Contact that plugs onto one bar of a busway and feeds a fused switch. The busway is dead while the switch is plugged on or taken off. Three per switch, 9,000 a year.

- Current: 30 A continuous at 600 V, indoors.
- Datum: the outer face of the switch box's back, and the bar's mid-plane.
- Bar: 6.35 mm thick, horizontal, its edge 28 mm behind the datum. The jaw is pushed on straight and must centre itself.
- Seat: flat plastic with brass inserts, 12 mm in front of the datum; two M5 screws, 16 mm either side of centre along the bar. A ring terminal goes under one screw.
- Passage: an insulating collar, at its tightest 18.7 mm along the bar and 22.7 mm across it, from 4.5 mm in front of the datum to 11 mm behind.
- A U-shaped steel spring, 1.2 mm thick with 4.8 mm inner bend radii, fits round the outside and presses the legs together.

Each jaw must carry 30 A and grip a bar it meets blind. I stamp it from hard ETP copper strip, 1.5 mm thick, and silver plate it for the contact. Copper relaxes when warm, so the steel spring keeps up the pressure.

Two legs, 18 mm wide, pass the collar with about 0.3 mm each side. They lean in by 10° and close to a throat 1.4 mm open. The 6.35 mm bar spreads each leg by about 2.5 mm; I estimate 50 N a leg, still to be tested. The throat lies 33.9 mm behind the box, so it grips the bar 5.9 mm in from its edge. Beyond it the tips flare to 8.3 mm, about 1 mm wider than the bar on each side, to lead it in.

The bends have a 3.3 mm inner radius. Their outside is then 4.8 mm, and the steel spring nests against it at the foot.

The tail is 10 mm wide: 30 / (10 × 1.5) = 2 A/mm² short of the screw hole. It runs out both sides to the two screws, so the jaw cannot twist.

The part in OpenSCAD (millimetres):

```openscad
// Plug jaw. Its throat stands 1.4 open; spread by the bar, leg and backing spring press with about 50 N.
// z = 0 is the tail's front face, 13.5 in front of the outer face of the box's back; the legs point along +z, back to the bar.
// x runs along the bar, and y = 0 is its mid-plane.

$fn = 96;
eps = 0.01;

JAW_LEAF = 1.5;
JAW_BACKING = 1.2;
M5_HOLE = 5.5;
JAW_W = 18;
JAW_SCREW = 16;
JAW_FOOT = 10;
JAW_LEAN = 10;
JAW_SHANK = 32.5;

foot = [JAW_FOOT, JAW_LEAF / 2];
leg = [foot, foot + polar(JAW_SHANK, 90 + JAW_LEAN), [6.8, 39.5], [0.5, 47], [4.8, 54]];

function polar(radius, angle) = radius * [cos(angle), sin(angle)];

// Direction of the left normal of a segment.
function normal_angle(a, b) = atan2(b.y - a.y, b.x - a.x) + 90;

// One bend at b, on the face that lies offset to the left of the centre line.
function bend(a, b, c, radius, offset) =
    let (
        start = normal_angle(a, b),
        turn = atan2(cross(b - a, c - b), (b - a) * (c - b)),
        side = sign(turn),
        centre = b + polar(side * radius / cos(turn / 2), start + turn / 2),
        steps = ceil(abs(turn) / 360 * $fn)
    )
    [for (i = [0 : steps]) centre + polar(offset - side * radius, start + turn * i / steps)];

// One face of the bent sheet, from end to end.
function face(points, radius, offset) =
    let (last = len(points) - 1)
    concat(
        [points[0] + polar(offset, normal_angle(points[0], points[1]))],
        [for (i = [1 : last - 1])
            each bend(points[i - 1], points[i], points[i + 1], radius, offset)],
        [points[last] + polar(offset, normal_angle(points[last - 1], points[last]))]
    );

function reversed(points) = [for (i = [len(points) - 1 : -1 : 0]) points[i]];

// A rectangle between its edges.
module patch(x0, x1, y0, y1, radius) {
    translate([x0 + radius, y0 + radius])
        offset(r = radius)
            square([x1 - x0 - 2 * radius, y1 - y0 - 2 * radius]);
}

// Sheet bent along a centre line; radius: the inner one of all bends.
module strip(points, thickness, width, radius) {
    middle = radius + thickness / 2;
    linear_extrude(width, center = true)
        polygon(concat(
            face(points, middle, -thickness / 2),
            reversed(face(points, middle, thickness / 2))
        ));
}

// Two like legs bent up from a floor.
module two_legs(leg, radius, width, thickness) {
    rotate([90, 0, 90])
        strip(concat([for (p = reversed(leg)) [-p.x, p.y]], leg), thickness, width, radius);
}

// Two legs on a flat tail that runs along x.
module spring_clip(leg, radius, width, thickness, tail, holes) {
    difference() {
        union() {
            two_legs(leg, radius, width, thickness);
            linear_extrude(thickness)
                patch(tail[0], tail[1], -tail[2] / 2, tail[2] / 2, 1);
        }
        for (x = holes)
            translate([x, 0, -eps])
                cylinder(d = M5_HOLE, h = thickness + 2 * eps);
    }
}

spring_clip(leg, 4 * JAW_BACKING - JAW_LEAF, JAW_W, JAW_LEAF,
    [-JAW_SCREW - 6, JAW_SCREW + 6, 10], [-JAW_SCREW, JAW_SCREW]);
```
